- Keeps the inner rings of a rover wheel's two ball bearings apart on a fixed axle.
- Axle: 12 mm, with a 1 mm chamfer on its end.
- Bearings: 12 mm bore, inner rings 17.1 across. Measured from the first ring's face, the second ring's face is at 188.
- Between them a plastic tube with a 17 mm bore surrounds the part.
- The part is dropped into the wheel before the axle, which then has to find its way through without being seen.
- Axial load: up to 240 N, from weight and side grip on a tilted wheel.
- 8 a year, in a closed but possibly damp hub.

Blind assembly sets the diameters. Tube of 15 outside and 13 inside can lie at most 1 off centre in the 17 mm bore. The axle's end, chamfered to 10 across, meets a spacer bore that opens to 13.6. It can therefore be 1.8 off and still enter.

The load is small: 240 N over the 31 mm² of a chamfered end is 8 MPa. Aluminium tube 6063-T6 with a wall of 1 is ample and light, and its ends bear on the inner rings only.

What must be right is the length, 188, with square ends, since it decides whether the bearings are strained sideways. The tube is sawn long, then faced on a lathe, where both ends of the bore also get their 0.3 chamfer. Anodising protects it from damp.

The model, in build123d:

```python
"""Bearing spacer. It can lie 1 off centre in the hub tube; its chamfer and the axle's pick up 1.8."""

from build123d import *

WHEEL_BEARING = (12, 28, 8, 17.1)  # 6001-2RS
BOSS_END = 16
TIP_END = 220
SPACER_D, SPACER_BORE, SPACER_EDGE = 15, 13, 0.3
SPACER_L = TIP_END - BOSS_END - 2 * WHEEL_BEARING[2]
UP = (Align.CENTER, Align.CENTER, Align.MIN)

with BuildPart() as spacer:
    Cylinder(SPACER_D / 2, SPACER_L, align=UP)
    Hole(SPACER_BORE / 2)
    chamfer(spacer.edges().filter_by(GeomType.CIRCLE).sort_by(SortBy.RADIUS)[:2], SPACER_EDGE)

result = spacer.part
```
